The robot's roof plate needs a weather cover that leads up to the lidar's mast. Datum: the lidar's axis on the roof's upper face; x left, y rearward, z up.

- A foam strip, 10 mm wide and 12.5 high, runs round the roof plate; its outer line lies at x = ±247, y = -116 to 125. The line's corners are at (±85, -116.5), (±208, -98.5), (±247, -58) and (±247, 124.5), with radii of 600, 70, 70 and 28 mm. The shell's edge round it is at z = 8.
- A tube 76 mm across supports your piece from below at z = 70. The mast's foot, 144 mm across, presses on it from above through a gasket. A column of 69.5 mm passes through the middle.
- A camera's lens, 14 mm across, looks forward; its tip is at y = -110, z = 31.
- A flagpole's socket, 14 mm across, stands upright at (140, 68). Sleeves of 17.6 mm seal lens and socket.

Rain, sun, -20 to 40 °C. Our presses mould up to 450 mm. 1,000 a year.

At 498 mm the cover is too wide for the press, so I thermoform it in ASA over one tool, with a 3 mm wall. It is a low pyramid. Its sides slope, so water runs off and the part lifts straight from the tool.

The rim ends at z = 9, which squeezes the foam by about a quarter and stays 1 mm above the shell's edge. The top is flat and 3 mm thick between tube and gasket, so the mast clamps the cover and no screw pierces it. A 70 mm opening passes the column with 0.25 mm all round.

The sloping front would leave the lens either sunk or sticking out. A rounded blister, part of an ellipsoid 90 mm wide, stands out over a width of about 57 mm and brings the surface forward to the lens's tip. Lens and flag socket pass through 17 mm holes, so their 17.6 mm sleeves are pressed tight. The opening is routed and the holes are drilled after forming.

The model, in CadQuery:

```python
"""Hump. The brief's datum lies at (0, -266, 629.9) in this program."""

import math
import cadquery as cq

Y = cq.Vector(0, 1, 0)
SKIN = 3


def polar(r, angle, *rest):
    return (r * math.cos(math.radians(angle)), r * math.sin(math.radians(angle)), *rest)


SHELL_TOP = 638
SEALED_HOLE = 17
HUMP_CAMERA = (-376, 661)
HUMP_BASE, HUMP_TOP, HUMP_REAR, LIDAR_Y, BLISTER = SHELL_TOP + 1, 703, -141, -266, (45, 22)  # a wide, low blister brings the surface forward to the lens
MAST_R = (72, 59.5)
COLUMN_HOLE = 70
POLE_AT = (140, -198)


def lofted(grid, wall):
    """A smooth solid through level rows of points, or the room inside its wall."""
    rows = []
    for j, row in enumerate(grid):
        moved, n = [], len(row)
        for i, p in enumerate(row):
            along = row[(i + 1) % n] - row[i - 1]
            up = (grid[j + 1][i] - p).normalized() if j + 1 < len(grid) else cq.Vector()
            if j:
                up = up + (p - grid[j - 1][i]).normalized()
            moved.append((p - along.cross(up).normalized() * wall, up))
        level = sum(p.z for p, _ in moved) / n
        rows.append([p + up * ((level - p.z) / up.z) for p, up in moved])
    middle = grid[len(grid) // 2]
    knots = [0]
    for a, b in zip(middle, middle[1:] + middle[:1]):
        knots.append(knots[-1] + (b - a).Length)
    wires = [cq.Wire.assembleEdges([cq.Edge.makeSpline(row, periodic=True, parameters=knots)]) for row in rows]
    return cq.Solid.makeLoft(wires)


def hump_body(wall=0):
    """A low pyramid that rounds into the mast's foot."""
    base = [(0, -384), (71, -382), (143, -375), (196, -365), (227, -347), (243, -318), (248, -280), (249, -230), (249, -185), (245, -158),
            (227, -144), (184, HUMP_REAR), (122, HUMP_REAR), (61, HUMP_REAR), (0, HUMP_REAR)]
    angles = [-90, -76, -61, -47, -35, -23, -10, 5, 20, 32, 43, 54, 66, 78, 90]
    rows = [(HUMP_BASE - 8, -0.02), (HUMP_BASE, 0), (HUMP_BASE + 7, 0.06), (658, 0.25), (670.5, 0.46), (683, 0.67), (694, 0.85), (700, 0.955), (HUMP_TOP + 2, 1.06)]
    grid = []
    for z, share in rows:
        half = [cq.Vector(x, y, z) * (1 - share) + (cq.Vector(*polar(MAST_R[0] + 4, a, z)) + Y * LIDAR_Y) * share for (x, y), a in zip(base, angles)]
        grid.append(half + [cq.Vector(-p.x, p.y, z) for p in half[-2:0:-1]])
    blister = (
        cq.Workplane("XY")
        .ellipseArc(BLISTER[0] - wall, BLISTER[1] - wall, 0, 180, startAtCurrent=False)
        .close()
        .revolve(360, (0, 0, 0), (1, 0, 0))
        .translate((0, HUMP_CAMERA[0] + BLISTER[1] - 1, HUMP_CAMERA[1] - 7))
    )
    above = cq.Workplane("XY", origin=(0, LIDAR_Y, HUMP_TOP - wall)).box(800, 800, 50, centered=(True, True, False))
    return cq.Workplane(obj=lofted(grid, wall)).cut(above).union(blister)


below = cq.Workplane("XY", origin=(0, LIDAR_Y, HUMP_BASE - 50)).box(800, 800, 50, centered=(True, True, False))
camera_hole = cq.Workplane("XZ", origin=(0, -390, HUMP_CAMERA[1])).circle(SEALED_HOLE / 2).extrude(-34)
column_hole = cq.Workplane("XY", origin=(0, LIDAR_Y, HUMP_TOP - 4)).circle(COLUMN_HOLE / 2).extrude(8)
pole_hole = cq.Workplane("XY", origin=(*POLE_AT, HUMP_BASE)).circle(SEALED_HOLE / 2).extrude(70)

result = (
    hump_body()
    .cut(below)
    .cut(hump_body(SKIN))
    .cut(camera_hole)
    .cut(column_hole)
    .cut(pole_hole)
)
```
